- Two of these carry a removable plate holder, which drops onto them from above and lifts off by hand.
- Datum: front face of the hanger bar, on the bolt's axis.
- Behind it: a 2 mm bar and a 2.5 mm arm, both with 2.7 mm holes, then an M2.5 nut 2 mm high.
- In front: the holder's T-slot. Its lip is 1.5 mm thick with a 3.8 mm slot; behind the lip is a space 6 mm wide and 1.5 mm deep. Nothing may stand more than 3 mm in front of the datum, where the jaw moves.
- Load: 7 N down, if one bolt takes it all.
- The holder must not rattle noticeably, and must find its place without aiming.
- It must be possible to hold the part while the nut is tightened.
- Acid and solvent vapour. 500 a year.

A standard M2.5 cheese head is too high for the 1.5 mm space behind the lip, so this is a small turned part in free-cutting stainless steel, passivated against the vapour.

The neck is 3.6 mm across and 1.6 mm long, giving the 1.5 mm lip 0.1 mm of play. The head is 5.5 mm across and 1.3 mm thick, so the bolt ends 2.9 mm from the bar. A 0.4 mm chamfer behind the head and 0.3 mm in front help the slot find it.

The neck's shoulder is wider than the 2.7 mm hole and seats on the bar. A 0.8 mm relief behind it lets the thread end cleanly. The M2.5 shank is 7.5 mm long, 1 mm more than bar, arm and nut together.

The relief is the weak section, 1.9 mm across. There 7 N at 0.85 mm gives about 9 MPa. A slot 0.8 mm wide and 0.6 mm deep takes a screwdriver while the nut is tightened.

The model, in build123d:

```python
"""Hanger bolt."""

from build123d import *

LEAD_IN = 0.4
BOLT_HEAD, BOLT_NECK, BOLT_L = (5.5, 1.3), (3.6, 1.6), 7.5
DRIVER_SLOT = (0.8, 0.6)
DOWN = (Align.CENTER, Align.CENTER, Align.MAX)


def outline(points, mode=Mode.ADD):
    """A closed polygon in the open sketch; a third number rounds that corner."""
    face = Face(Wire.make_polygon([p[:2] for p in points]))
    for x, y, *radius in points:
        if any(radius):
            face = face.fillet_2d(radius[0], [face.vertices().sort_by_distance((x, y, 0))[0]])
    add(face, mode=mode)


def turned(profile):
    """Revolves a profile of (radius, z) about the z axis."""
    with BuildSketch(Plane.XZ) as half:
        outline(profile)
    revolve(half.sketch, Axis.Z)


BOLT_D, BOLT_CORE, BOLT_RELIEF, BOLT_EDGE, BOLT_TOP = 2.5, 1.9, 0.8, 0.3, BOLT_NECK[1] + BOLT_HEAD[1]

core, shank, neck, head = BOLT_CORE / 2, BOLT_D / 2, BOLT_NECK[0] / 2, BOLT_HEAD[0] / 2
with BuildPart() as bolt:
    turned([(0, -BOLT_L), (core, -BOLT_L), (shank, BOLT_EDGE - BOLT_L), (shank, -BOLT_RELIEF), (core, -BOLT_RELIEF), (core, 0), (neck, 0), (neck, BOLT_NECK[1]),
            (head - LEAD_IN, BOLT_NECK[1]), (head, BOLT_NECK[1] + LEAD_IN), (head, BOLT_TOP - BOLT_EDGE), (head - BOLT_EDGE, BOLT_TOP), (0, BOLT_TOP)])
    with Locations((0, 0, BOLT_TOP)):
        Box(2 * BOLT_HEAD[0], *DRIVER_SLOT, align=DOWN, mode=Mode.SUBTRACT)

result = bolt.part
```
